- Drives a grapple's cylinder in both directions: 300 bar, shocks of 350 bar on the cap side, about 130 mm/s outward and 195 mm/s back.
- Barrel bore 80 mm.
- The cap's stop face, 50 mm across, and the gland's end are 242 mm apart. The stroke is 200 mm, plus at least 5 mm in reserve.
- An 8 mm oil port opens into the bore, centred 11 mm from the stop face. It has to work when the piston rests on the stop.
- The rod has an M30 thread of 2 mm pitch, then a 32 mm spigot with an O-ring that seals in the piston's bore, then a 45 mm shoulder that takes the push.
- The rod must not unscrew.
- Number needed: 150 a year.

The space allows 242 - 200 - 5 = 37 mm, and I use 36. C45 bar is turned with outside, grooves, bore and thread in one holding, so they all run true.

The first 10 mm are only 72 mm across. At rest on the stop, oil from the port finds a 4 mm gap there and can reach the piston's face. The seal's groove starts at 20 mm, beyond the port's far edge at 15 mm, so the seal never crosses the hole. Guide rings on both sides of it keep the 79.4 mm body off the barrel.

The bore has 21 mm of thread, then a 32 mm seat for the spigot. The rod's shoulder presses on the end face at about 220 MPa at 300 bar.

An M5 set screw bears on the rod's thread. It sits under the first guide ring, which keeps it from coming out. The ring lies clear of the screw and can't keep it tight, so the screw goes in with medium threadlocker.

CAD program (CadQuery, mm):

```python
"""Piston."""

from math import radians, tan
import cadquery as cq

EDGE = 0.8  # lead-in chamfer of seats, spigots and bores
BORE = 80
ROD_M = 30
PISTON, PISTON_INSIDE = [(72, 10), (BORE - 0.6, 36)], [(ROD_M, 21), (32, 36)]
PISTON_SEAL, GUIDE_RINGS = (69, 20, 26), [(77, 12, 18), (77, 28, 34)]
SET_M = 5
SET_WELL = (5.5, 11.5)

(nose_d, nose_end), (piston_d, length) = PISTON
(rod_d, rod_end), (inside_d, _) = PISTON_INSIDE
nose_r, piston_r, rod_r, inside_r = nose_d / 2, piston_d / 2, rod_d / 2, inside_d / 2
step_edge = (inside_r - rod_r) / 2  # the step in the bore is too narrow for a full EDGE

piston = (
    cq.Workplane("XZ")
    .polyline([
        (nose_r - EDGE, 0),
        (nose_r, EDGE),
        (nose_r, nose_end),
        (piston_r - EDGE, nose_end),
        (piston_r, nose_end + EDGE),
        (piston_r, length - EDGE),
        (piston_r - EDGE, length),
        (inside_r + EDGE, length),
        (inside_r, length - EDGE),
        (inside_r, rod_end),
        (rod_r + step_edge, rod_end),
        (rod_r, rod_end - step_edge),
        (rod_r, EDGE),
        (rod_r + EDGE, 0),
    ])
    .close()
    .revolve(360, (0, 0, 0), (0, 1, 0))
)

for d, z0, z1 in (PISTON_SEAL, *GUIDE_RINGS):
    groove = cq.Workplane("XY", origin=(0, 0, z0)).circle(BORE / 2).circle(d / 2).extrude(z1 - z0)
    piston = piston.cut(groove)

# set screw hole from the floor of the first guide ring's groove into the bore;
# its well ends in a twist drill's point
ring_d, ring_z0, ring_z1 = GUIDE_RINGS[0]
well_d, well_depth = SET_WELL
point = (well_d - SET_M) / 2 / tan(radians(59))
set_hole = (
    cq.Workplane("XZ", origin=(ring_d / 2, 0, (ring_z0 + ring_z1) / 2))
    .polyline([
        (0, 0),
        (0, well_d / 2),
        (-well_depth, well_d / 2),
        (-well_depth - point, SET_M / 2),
        (-ROD_M, SET_M / 2),
        (-ROD_M, 0),
    ])
    .close()
    .revolve(360, (0, 0, 0), (1, 0, 0))
)

result = piston.cut(set_hole)
```
